A sheet ramp that leads litter into a hopper needs its front end held up above a flat steel cover. Take the cover's top at its rear edge as datum. The ramp's underside rises forward at 35 degrees, from 48 mm up at 31 mm ahead to 61 mm up at 49 mm ahead, and just beyond that its edge turns down. An M4 screw comes through the ramp from above, 42 mm ahead of the datum. The ramp unscrews, so that the cover can lift off with the support still on it. Falling litter may put 80 N on one support. Salt and wet sand are always about, and two supports are needed a year.

A strip with two bends joins a level cover to a 35-degree ramp: a seat under the ramp, an upright leg, and a foot on the cover. I cut it from 2 mm DC01, 24 mm wide. It is spot-welded to the cover, also thin steel, and powder-coated with it. The powder doesn't get between foot and cover, and salt water would rust the bare steel there, so I have a 3 mm bead of polyurethane sealant run all round the foot after coating, before the ramp goes on. In front it fills the wedge under the bend.

The screw sits about 11 mm ahead of the leg, so 80 N bends the leg by 80 × 11.4 = 912 N·mm. On 24 × 2 mm that is 57 MPa, well within mild sheet.

The seat is 22 mm long and stops before the ramp's edge turns down. It has a 5.4 mm hole for an M4 clinch nut, because nobody can hold a loose nut under the ramp. The foot has 22 mm of flat for the spot welds and turns rearward, ending about 5 mm inside the cover's edge.

The part in CadQuery (millimetres):

```python
"""Lip bracket. Stands on the cover, and carries the front end of the ramp, here called the lip. x runs forward and z up; the brief's datum lies at x = 225, z = 97"""

import math
import cadquery as cq

COVER_TOP = 447
HOPPER_FOOT_Z = 350
HOPPER_T = 2
HOPPER_WALL_XS = (-150, 176)
LIP_Z = 444
LIP_RISE = 35
PROP_WIDE = 24
PROP_ALONG = (92, 114)
PROP_FOOT = 22
ACROSS = cq.Vector(0, 1, 0)


def middle(pair):
    return (pair[0] + pair[1]) / 2


t = HOPPER_T
rise = math.radians(LIP_RISE)
down = cq.Vector(math.sin(rise), 0, -math.cos(rise))

# The underside of the ramp: y runs up the slope from its bend, z away from the ramp
ramp_bend = cq.Vector(HOPPER_WALL_XS[1] + HOPPER_T + 2 * t, 0, LIP_Z - HOPPER_FOOT_Z - 3)
seat = cq.Plane(origin=ramp_bend - down * t, xDir=ACROSS, normal=down)


def on_seat(along, depth):
    """A point of the side profile, given along and below the seat."""
    p = seat.toWorldCoords((0, along, depth))
    return p.x, p.z


# Bend centres; both bends have inner radius t
knee_x, knee_z = on_seat(PROP_ALONG[0], 2 * t)
foot_z = COVER_TOP - HOPPER_FOOT_Z
heel_x, heel_z = knee_x - 3 * t, foot_z + 2 * t

bracket = (
    cq.Workplane("XZ")
    .moveTo(*on_seat(PROP_ALONG[1], 0))
    .lineTo(*on_seat(PROP_ALONG[0], 0))
    .tangentArcPoint((knee_x - 2 * t, knee_z), relative=False)
    .lineTo(heel_x + t, heel_z)
    .tangentArcPoint((heel_x, foot_z + t), relative=False)
    .lineTo(heel_x - PROP_FOOT, foot_z + t)  # spot-welded to the cover, and sealed all round after coating
    .lineTo(heel_x - PROP_FOOT, foot_z)
    .lineTo(heel_x, foot_z)
    .tangentArcPoint((heel_x + 2 * t, heel_z), relative=False)
    .lineTo(knee_x - t, knee_z)
    .tangentArcPoint(on_seat(PROP_ALONG[0], t), relative=False)
    .lineTo(*on_seat(PROP_ALONG[1], t))
    .close()
    .extrude(PROP_WIDE / 2, both=True)
)

# M4 clinch nut
screw_hole = (
    cq.Workplane(seat)
    .center(0, middle(PROP_ALONG) + 2)
    .circle(5.4 / 2)
    .extrude(2 * t, both=True)
)

result = bracket.cut(screw_hole)
```
